A gear pump inside an ice cream mix tank draws in a little air, which has to come from above the liquid. Heights are from the tank's floor. The pump's plastic cover has an upright 5.9 mm socket from 67 to 81 mm, over a 5.6 mm air passage; the full mix stands at 155, and the lid's underside is at 171.5. A soft silicone cap with a 0.3 mm orifice meters the air: its bore is 5.7 mm, it grips 8 mm of whatever carries it, and it adds 2 mm on top. The pieces are pulled apart, brushed and washed by hand. Yearly need: 300.

The tube is 6 mm stock in 304, and the silicone cap stretches 0.3 mm over it. Stainless steel takes the washing and doesn't bend when the cap is pulled off. Left at 6 mm, the foot would press 0.1 mm into the cover's socket and hold with several hundred newtons. The tube wouldn't come out by hand, and a brush would reach the wider passage under it only through the tube's bore. So the tube's lowest 15 mm is turned to 5.88 mm, which slides in the socket by hand, and the pieces pull apart for washing. The turned length is 1 mm more than the socket's depth, so the shoulder above it stays clear of the cover. The gap of 0.01 mm all round lets in only some 1 to 3% of the cap's air when the mix is below the socket.

The tube is sawn to 98 mm. It stands on the narrow step at the socket's foot, at 67 mm, is held over 14 mm, and ends at 165. That is 10 mm above the full mix, so a small slop doesn't drown the orifice, and the cap's top still stays 4.5 mm under the lid. A sharp, square 6 mm end would shave the 5.9 mm socket instead of entering it, and a burr would still scrape it at the turned foot. So both ends are deburred inside and out, and their outer edges broken, by 0.1 mm at the top and by 0.05 mm at the turned foot, which still leaves a rim of 0.09 mm to stand on the step.

A 4 mm bore has about 180 times the orifice's area, so the cap alone sets the air flow, and a thin brush passes through.

The model, in build123d:

```python
"""Air tube, upright; its foot is at z = 0, which is 67 mm above the tank's floor."""

import math
from build123d import *

def size(span):
    return span[1] - span[0]


WAYS = {"+x": (1, 0, 0), "-x": (-1, 0, 0), "+y": (0, 1, 0), "-y": (0, -1, 0), "+z": (0, 0, 1), "-z": (0, 0, -1)}


def spot(axis, at, u, v):
    return Vector({"x": (at, u, v), "y": (u, at, v), "z": (u, v, at)}[axis])


def run(corners, radii, closed=False):
    """Lines through the corners, each corner rounded by its radius."""
    ends = []
    for k, (p, r) in enumerate(zip(corners, radii)):
        if not r or not closed and k in (0, len(corners) - 1):
            ends.append((p, None, p))
            continue
        a, b = (corners[k - 1] - p).normalized(), (corners[(k + 1) % len(corners)] - p).normalized()
        half = math.acos(a.dot(b)) / 2
        ends.append((p + a * (r / math.tan(half)), p + (a + b).normalized() * (r / math.sin(half) - r), p + b * (r / math.tan(half))))
    edges = []
    for k, (start, middle, end) in enumerate(ends):
        if middle is not None:
            edges.append(Edge.make_three_point_arc(start, middle, end))
        following = ends[(k + 1) % len(ends)][0]
        if (closed or k < len(ends) - 1) and (following - end).length > 1e-6:
            edges.append(Edge.make_line(end, following))
    return Wire(edges)


def turned(axis, points):
    """Revolves a half section of (diameter, place along the axis) about that axis."""
    corners = [spot(axis, p[1], p[0] / 2, 0) for p in points]
    revolve(Face(run(corners, [p[2] if len(p) > 2 else 0 for p in points], True)), Axis((0, 0, 0), WAYS["+" + axis]))


AIR_Z = (22, 120)  # the tube's ends, from the pump's axis, 45 above the tank's floor
FOOT_D, FOOT_LONG = 5.88, 15  # turned to slide in the cover's socket, 5.9 across and 14 deep
FOOT_BREAK, TOP_BREAK = 0.05, 0.1  # the ends' outer edges; the bore's edges are only deburred

with BuildPart() as tube:
    top = size(AIR_Z)
    turned("z", [(4, 0), (FOOT_D - 2 * FOOT_BREAK, 0), (FOOT_D, FOOT_BREAK), (FOOT_D, FOOT_LONG), (6, FOOT_LONG),
                 (6, top - TOP_BREAK), (6 - 2 * TOP_BREAK, top), (4, top)])

result = tube.part
```
